Four of these hold a film frame down on a wafer washer's spin table. They must shut by themselves as the table gains speed, and open when it stops; no air or wires reach them.

Measure from the pivot, a 3 mm pin parallel to the frame's edge and 142.5 mm out from the spin axis. The table's top is 7 mm above it and the underside 5 mm below. The clamp swings in a slot 3.4 mm wide, open outward, whose inner end lies 6 mm inboard of the pivot. The frame's edge is 4.5 mm inboard, its top 8.3 mm above.

At 3000 rpm each clamp should press with about 20 N. At rest the frame must lift straight out. Allow 30° of swing, and stop it 5° beyond.

A water pipe stands 156 mm from the spin axis, and nothing may touch it. Everything gets wet. 600 a year, without press tools.

With no air or wires, the table's own spin has to do the work, so the clamp is a pendulum: a bob below the pivot and a nose above.

It is cut by laser from 2.5 mm stainless 304, which leaves 0.45 mm on each side in the slot. The eye is drilled to 3.2 mm, and tumbling smooths the edges.

Shut, its centre of mass lies 3.1 mm below the pivot. With 4.6 g at 144 mm the bob pulls 0.0046 x 314² x 0.144 = 65 N. The nose bears 7 mm inboard, so it presses with 65 x 3.1 / 7 = 29 N, or about 21 N if friction at the nose is 0.3.

At rest the bob hangs and the clamp leans back 30°. The nose, which overlapped the frame by 2.5 mm, then clears it by 2.6 mm.

Two corners, 7.5 mm from the pivot, meet the slot's end at rest and 5° past the frame. The bob's lower corners are rounded, and it stays at least 1.5 mm off the water pipe, even when no frame stops it.

CAD program (FreeCAD, mm):

```python
"""Pendulum clamp. About its pivot, as it lies at speed: the bob flies out toward +x and the nose holds the frame down, with 20 N at 3000 rpm. At rest the bob hangs and the nose is clear."""

import math
import FreeCAD as App
import Part
from FreeCAD import Vector

RING_T = 1.2
TAPE_T = 0.1
DOWEL = (3, 10)
REAR = Vector(0, 1, 0)


def polar(r, angle):
    return r * math.cos(math.radians(angle)), r * math.sin(math.radians(angle))


def prism(corners, span):
    """A plate along y through corners (x, z) or (x, z, radius)."""
    points = [Vector(c[0], span[0], c[1]) for c in corners]
    solid = Part.Face(Part.makePolygon(points + points[:1])).extrude(REAR * (span[1] - span[0]))
    middle = (span[0] + span[1]) / 2
    for r in sorted({c[2] for c in corners if len(c) > 2}):
        at = [Vector(c[0], middle, c[1]) for c in corners if c[2:] == (r,)]
        solid = solid.makeFillet(r, [e for e in solid.Edges if any(e.CenterOfMass.distanceToPoint(p) < 1e-5 for p in at)])
    return solid


SPIN_TABLE_T = 12
PENDULUM_EYE = DOWEL[0] + 0.2
PENDULUM_AT = (142.5, 10.5, 5)
PENDULUM_T = 2.5
PENDULUM_SWING, PENDULUM_SPARE, PENDULUM_STOP = 30, 5, 6  # degrees to the frame and beyond; the slot's end stops them so far from the pivot

reach, nose = 7.5, SPIN_TABLE_T + TAPE_T + RING_T - PENDULUM_AT[2]
meets = math.degrees(math.acos(-PENDULUM_STOP / reach))
chin, heel = polar(reach, meets - PENDULUM_SPARE), polar(reach, PENDULUM_SWING - meets)
clamp = prism([(-7, nose), (-2.5, nose + 0.5), (-2.5, chin[1]), chin, heel, (3, -17, 3), (11.5, -11.5, 3), (4.5, 1), (0.5, 11.5, 2), (-6, 11)], (-PENDULUM_T / 2, PENDULUM_T / 2))
clamp = clamp.cut(Part.makeCylinder(PENDULUM_EYE / 2, 2 * PENDULUM_T, Vector(0, -PENDULUM_T, 0), REAR))

result = clamp
Part.show(result)
```
